Behind the suction slot of a robot vacuum a soft strip hangs through the floor of the body, and something has to hold it down along its length. The strip's head is 62 mm long, 4 mm wide and 1.4 mm thick, and lies on the inside of the body's floor, which is height zero. Its blade, 1.2 mm thick, hangs from the middle of the head through a slot 1.5 mm wide and ends 0.4 mm above the ground.

Three posts with pilots for 2.2 mm screws stand 5.5 mm behind the strip's centre line, one in the middle and one 24 mm to each side. Their tops are at 5.7 mm. The suction duct begins 4.4 mm ahead of the centre line, and a run of wires passes 12 mm behind it. The strip may catch on a tile edge while the robot pushes with about 2 N. Assembly is from above; 100,000 a year.

The posts are taller than the strip's head, so the clamp has to reach down from them. It is a plate of 62 x 10 mm, 1.5 mm thick, that lies on the three posts, with one long rib over the strip's centre line.

The rib ends 1.2 mm above the floor. The head is 1.4 mm thick, so tightening the screws presses its middle down by up to 0.2 mm. The rib's tip is 1.3 mm wide and stands over the slot, so it doesn't pinch the head against the floor: the head's edges rest there, 1.25 mm on each side, and keep it from going through. The blade may hang 0.2 mm lower for it, which leaves 0.2 mm to the ground. The rib runs for 59 of the strip's 62 mm and also stiffens the plate between the screws, so the ends are held as well as the middle.

The plate stops 1.5 mm ahead of the strip's centre line, which leaves 2.9 mm to the duct. Behind, it ends 3 mm past the screws and stays clear of the wires. ABS is stiff enough for 2 N. The rib tapers downward and the three 2.5 mm holes run straight through, so a plain two-part mould makes it.

The model, in CadQuery:

```python
"""Scraper clamp. z is up from the ground under the robot: the inside of the body's floor, height zero in the brief, is at z = 7.8.
y is forward, and the strip's centre line is at y = 33.5."""

import cadquery as cq

WALL = 1.8  # shells
THIN = 1.5  # inner mouldings
DRAFT = 1
SMALL_CLEAR = 2.5
UNDERSIDE = 6
FLOOR = UNDERSIDE + WALL
SCRAPER_Y = 33.5
SCRAPER_L = 62
SCRAPER_HEAD = 1.4
CLAMP_Z, CLAMP_SCREWS = 13.5, [(x, 28) for x in (-24, 0, 24)]

rear, front = CLAMP_SCREWS[0][1] - 3, SCRAPER_Y + 1.5
clamp = (
    cq.Workplane("XY", origin=(0, rear, CLAMP_Z))
    .box(SCRAPER_L, front - rear, THIN, centered=(True, False, False))
    .edges("|Z")
    .fillet(2)
    .faces(">Z")
    .workplane(origin=(0, 0, CLAMP_Z + THIN))
    .pushPoints(CLAMP_SCREWS)
    .hole(SMALL_CLEAR)
    .faces("<Z")
    .workplane(origin=(0, SCRAPER_Y, CLAMP_Z))
    .rect(SCRAPER_L - 3, THIN)
    .extrude(CLAMP_Z - (FLOOR + SCRAPER_HEAD - 0.2), taper=DRAFT)
)

result = clamp
```
